- Job: tie a fuselage frame to the member that runs lengthwise beside it, where the frame pulls and glue alone isn't trusted.
- The datum is the frame's face. The frame is 7.9 mm thick, or 8.6 mm with a fire sheet, and has a 9 mm hole for an M8 x 25 screw from its far side.
- The lengthwise member is usually a 25.4 mm square tube; its centre line lies 25.4 mm beside the M8 screw's axis, at the same height.
- Two M6 screws come through that member, square to the M8, at 28 and 44 mm from the frame's face. They reach 22 to 25 mm past it.
- Worst pull along the M8: 3.8 kN, from the engine at 3.8 g.
- There is no room for a spanner behind the screws.
- 132 a year.

With no spanner behind the screws, the cleat itself must be the nut. A solid block does that with three tapped holes and no bends or welds.

Square bar of 25.4 mm fits without machining: with the M8 on its centre, its side lies exactly against the tube. Its thickness also gives the M6 screws up to 25 mm of thread.

The M8 hole is 22 mm deep, enough for the 16 to 17 mm of screw that passes the frame. It stops 3 mm short of the first M6 hole, so the screws can't meet. A length of 54 mm leaves 10 mm to the second M6's centre.

Each M6 carries 1.9 kN in shear, about 106 MPa on its core. Over 22 mm of thread it presses on the bar with only about 14 MPa, so 6061-T6 round it is ample. The bar is sawn to length and tapped in one jig, so all 132 are alike.

The model, in build123d:

```python
"""Frame cleat. Its end lies on z = 0, against a frame: M8 there, and two M6 across it."""

from build123d import *

LONGERON = 25.4
CORNER_SCREWS = {1: (14,), 2: (28, 44), 3: (12, 28, 44)}
CLEAT_LENGTH = 54
CLEAT_TAP = 22
UP = (Align.CENTER, Align.CENTER, Align.MIN)
X, Y, Z = Vector(1, 0, 0), Vector(0, 1, 0), Vector(0, 0, 1)


def at(origin, z_dir=Z, x_dir=None):
    return Plane(Vector(origin), x_dir=x_dir, z_dir=z_dir).location


def under(x, y, z):
    return at((x, y, z), -Z, X)


def bar(start, end, d):
    way = Vector(end) - Vector(start)
    return Solid.make_cylinder(d / 2, way.length, Plane(Vector(start), z_dir=way))


def hole(place, d, depth, above=0):
    return bar((0, 0, above), (0, 0, -depth), d).moved(place)


with BuildPart() as cleat:
    Box(LONGERON, LONGERON, CLEAT_LENGTH, align=UP)
    add([hole(under(0, 0, 0), 8, CLEAT_TAP)] + [hole(at((0, LONGERON / 2, z), Y), 6, LONGERON) for z in CORNER_SCREWS[2]], mode=Mode.SUBTRACT)

result = cleat.part
```
